When a robot stands still, a brake locks each of its two sprung wheel arms through a gear. You design the small gear and its shaft; 120 a year.

The arm carries a toothed sector: module 2, 20° pressure angle, cut from a wheel of 280 teeth with profile shift −0.3. Its centre is 292 mm from your axis. It swings 6° either way.

Datum: the flange face of the only bearing, a plain bush of 12 mm bore in a bracket. The bracket's far side is at +10.8. Beyond it sits the brake's hub, from +11 to +29: bore 11, with a keyway for a 4 × 4 × 12 key. It must not slide off. On the other side, the sector fills −0.6 to −6.6, and the arm's flat face begins at −6.6; keep 1 mm clear of it.

The brake holds 4 N·m. Expect dust from the floor.

A centre distance of 292 at module 2 leaves 292 − 280 = 12 teeth for the pinion. Twelve teeth would be undercut at the root, so they get a shift of +0.3, which also matches the sector's −0.3.

Gear and shaft are one piece of C45: the blank is turned, then the teeth are hobbed and the keyway milled. The brake's 4 N·m at 12 mm radius is 333 N on a tooth. The teeth are 5 mm wide, of which 4.5 mm meets the sector, and they stay 1.5 mm clear of the arm. By Lewis, with a form factor near 0.3, that is about 120 MPa, which C45 bears without hardening.

The teeth are 29.2 across, and their end face runs 0.1 mm off the bush's flange. A 12 mm journal fills the bush. Past the bracket the shaft steps to 10.98 for the brake's hub, with a 2.5 mm deep keyway in the middle. A circlip groove of 10.5 at the hub's end keeps the hub from sliding off.

The model, in CadQuery:

```python
"""Lock pinion."""

from math import atan, cos, pi, radians, sin, tan
import cadquery as cq

FIT = 0.04
WALL_X = 150
SWING_T = 17.8


class SECTOR:
    module = 2
    shift = -0.3


class LOCK:
    """Its pinion."""

    module = SECTOR.module
    teeth = 12
    shift = -SECTOR.shift
    face = 5
    gap = 1.5
    journal = 12
    seat = 11
    key = (4, 12)
    circlip = (10.5, 1, 1.8)


LOCK_BUSH = (14, 20, 1, 8)
BRACKET_T = 9.8


class LOCK_BRAKE:
    hub = (24, 18)


SWING_X = WALL_X + 3.1  # inner face of a swing arm

BACKLASH = 0.08


def tip_and_root(gear):
    return [gear.module * (gear.teeth / 2 + gear.shift + height) for height in (1, -1.25)]


def gear_outline(gear):
    """Involute teeth, each with half of the gap on either side; tooth 0 lies on +x."""
    teeth, pitch, slope = gear.teeth, gear.module * gear.teeth / 2, tan(radians(20))
    base, (tip, root) = pitch * cos(radians(20)), tip_and_root(gear)

    def half(r):
        roll = (max(r / base, 1) ** 2 - 1) ** 0.5
        return (gear.module * (pi / 2 + 2 * gear.shift * slope) - BACKLASH) / (2 * pitch) + slope - radians(20) - roll + atan(roll)

    def at(k, r, side):
        a = 2 * pi * k / teeth + side * half(r)
        return (r * cos(a), r * sin(a))

    foot = max(base, root)
    middle = 0.6 * foot + 0.4 * tip
    wire = cq.Workplane("XY").moveTo(*at(-0.5, root, 0))
    for k in range(teeth):
        wire = wire.lineTo(*at(k, root, -1))
        if base > root:
            wire = wire.lineTo(*at(k, base, -1))
        wire = (
            wire.threePointArc(at(k, middle, -1), at(k, tip, -1))
            .threePointArc(at(k, tip, 0), at(k, tip, 1))
            .threePointArc(at(k, middle, 1), at(k, foot, 1))
        )
        if base > root:
            wire = wire.lineTo(*at(k, root, 1))
        if k < teeth - 1:
            wire = wire.lineTo(*at(k + 0.5, root, 0))
    return wire.close()


LOCK_PINION_X = SWING_X + SWING_T + LOCK.gap + LOCK.face  # the pinion's outer face
BRACKET_X = LOCK_PINION_X + 0.1 + LOCK_BUSH[2]  # the bracket's inner face
LOCK_HUB_PLAY = 0.2  # between the brake's hub and the bracket
LOCK_SHOULDER = BRACKET_X + BRACKET_T + LOCK_HUB_PLAY - LOCK_PINION_X
LOCK_GROOVE = (LOCK.circlip[0], LOCK_SHOULDER + LOCK_BRAKE.hub[1], LOCK.circlip[1] + 0.1)  # diameter, inner wall and width, to DIN 471
LOCK_KEY_Z, LOCK_END = LOCK_SHOULDER + LOCK_BRAKE.hub[1] / 2, LOCK_GROOVE[1] + 3

KEY_DEPTH = {4: 2.5, 6: 3.5}  # in the shaft, to DIN 6885


def key_slot(d, size, z=0):
    return (
        cq.Workplane("YZ")
        .workplane(offset=d / 2 - KEY_DEPTH[size[0]])
        .center(0, z)
        .slot2D(size[1], size[0], 90)
    )


groove_d, wall, width = LOCK_GROOVE

# z = 0 is the outer face of the teeth
toothed = gear_outline(LOCK).extrude(-LOCK.face)
journal = cq.Workplane("XY").circle(LOCK.journal / 2).extrude(LOCK_SHOULDER).faces(">Z").edges().chamfer(0.2)
seat = (
    cq.Workplane("XY", origin=(0, 0, LOCK_SHOULDER))
    .circle((LOCK.seat - FIT / 2) / 2)
    .extrude(LOCK_END - LOCK_SHOULDER)
    .faces(">Z")
    .edges()
    .chamfer(0.5)
)
groove = (
    cq.Workplane("XY", origin=(0, 0, wall))
    .circle(LOCK.journal / 2)
    .circle(groove_d / 2)
    .extrude(width)
)

result = (
    toothed.union(journal)
    .union(seat)
    .cut(groove)
    .cut(key_slot(LOCK.seat, LOCK.key, LOCK_KEY_Z).extrude(5))
)
```
